Where the supply cord leaves the top of a window cleaning robot, it is bent in every direction as the robot moves. This part protects the cord there and keeps splashes out. All heights are from the upper face of the steel plate that anchors the cord.

- Cord: round, 4 mm, leaving straight up.
- A ferrule is crimped on the cord. Its hexagon, 4.4 mm across flats, reaches up to 3 mm.
- Housing: a 7 mm hole, whose lower rim is a flat seat 10 mm across at 2 mm. The outer surface lies at 7.5 mm on the axis and slopes by 8°.
- The plate is screwed up toward the seat after this part is in. Around the axis there is room 14 mm across between them.
- The plate and ferrule take the cord's pull.
- 100,000 a year, used with wet hands and glass cleaner.

The job is to seal and to bend softly, with no pull to carry, so it is moulded in TPE.

An 11 mm flange lies between plate and seat. It is 2.3 mm thick in a gap of 2 mm, so tightening the plate squeezes it by 0.3 mm, which seals the hole and holds the part. The body fills the 7 mm hole at the seat, tapers by 1.1° a side so that it goes in from below, and stands 20 mm out of the housing as a soft sleeve.

The bore is 3.7 mm on the 4 mm cord, so it grips all round. At the bottom it widens to 4.6 mm for the ferrule. The ferrule's corners measure 5.1 mm, so they press into the soft wall.

The sleeve is there because on an upright pane the cord leaves level and hangs down, a turn of up to 90°. A nearly flush top with a cone in its bore would let it lean by only 17°, and then bend it over a rim of 0.6 mm of TPE just above the housing's hard edge. The sleeve is five times as long as the cord is thick: even with all 90° inside it, the mean radius of the bend is 13 mm. It narrows outside from 6.8 mm at the housing to 6 mm at the tip, so it yields more toward the tip, and 1.3 mm of TPE lies between the cord and the hard edge. Its bore is 4.2 mm, so the cord can slide in it as it bends. A short cone at its foot leads the cord into the tight bore when it is threaded from above.

CAD program (CadQuery, mm):

```python
"""Cord grommet. Soft bend relief, tight on the cord and its ferrule; the clamp, which is the steel plate, squeezes its flange.
The plate's upper face lies at z = 55.3, and the cord's axis at x = 0, y = -116."""

import math
import cadquery as cq

TOP_Z = 76
ROOF_SLOPE = 0.145
CREST = 28
CORD_Y, CORD_D, GROMMET_D = -116, 4, 7
SLEEVE_L, SLEEVE_BORE = 5 * CORD_D, CORD_D + 0.2  # the sleeve stands out of the housing, and the cord slides in it as it bends
GROMMET_FLANGE_D, GROMMET_SEAT_Z, GROMMET_BORE, GROMMET_SQUEEZE = 11, 57.3, 3.7, 0.3
CLAMP_Z = 55.3
CLAMP_T = 1.5
FERRULE_AF = 4.4
FERRULE_L = 4.5
SMALL_Z = 52.9


def peg(at, d, z0, z1, angle):
    """A boss or a cored hole, d across at z0, narrowing toward z1."""
    high = abs(z1 - z0)
    return cq.Solid.makeCone(
        d / 2,
        d / 2 - high * math.tan(math.radians(angle)),
        high,
        cq.Vector(*at, z0),
        cq.Vector(0, 0, z1 - z0),
    )


def pin(at, d, z0, z1):
    """A plain round."""
    return cq.Workplane("XY", origin=(*at, z0)).circle(d / 2).extrude(z1 - z0)


def roof(y):
    """Height of the top on the centre line."""
    return TOP_Z - ROOF_SLOPE * (math.hypot(y, CREST) - CREST)


FERRULE_Z = CLAMP_Z - CLAMP_T
EXIT_Z = roof(CORD_Y)  # the housing's outer surface, on the cord's axis
SLEEVE_TOP_Z = EXIT_Z + SLEEVE_L

grommet = (
    cq.Workplane(obj=peg((0, CORD_Y), GROMMET_D, GROMMET_SEAT_Z, SLEEVE_TOP_Z, 1.1))
    .faces(">Z")
    .edges()
    .fillet(0.4)
    .union(pin((0, CORD_Y), GROMMET_FLANGE_D, CLAMP_Z - GROMMET_SQUEEZE, GROMMET_SEAT_Z))
    .cut(pin((0, CORD_Y), GROMMET_BORE, SMALL_Z, TOP_Z))
    .cut(pin((0, CORD_Y), FERRULE_AF + 0.2, SMALL_Z, FERRULE_Z + FERRULE_L + 0.2))
    # the sleeve's bore, and a short cone that leads the cord into the tight one
    .cut(pin((0, CORD_Y), SLEEVE_BORE, EXIT_Z, SLEEVE_TOP_Z + 1))
    .cut(peg((0, CORD_Y), SLEEVE_BORE, EXIT_Z, EXIT_Z - 0.5, 30))
)

result = grommet
```
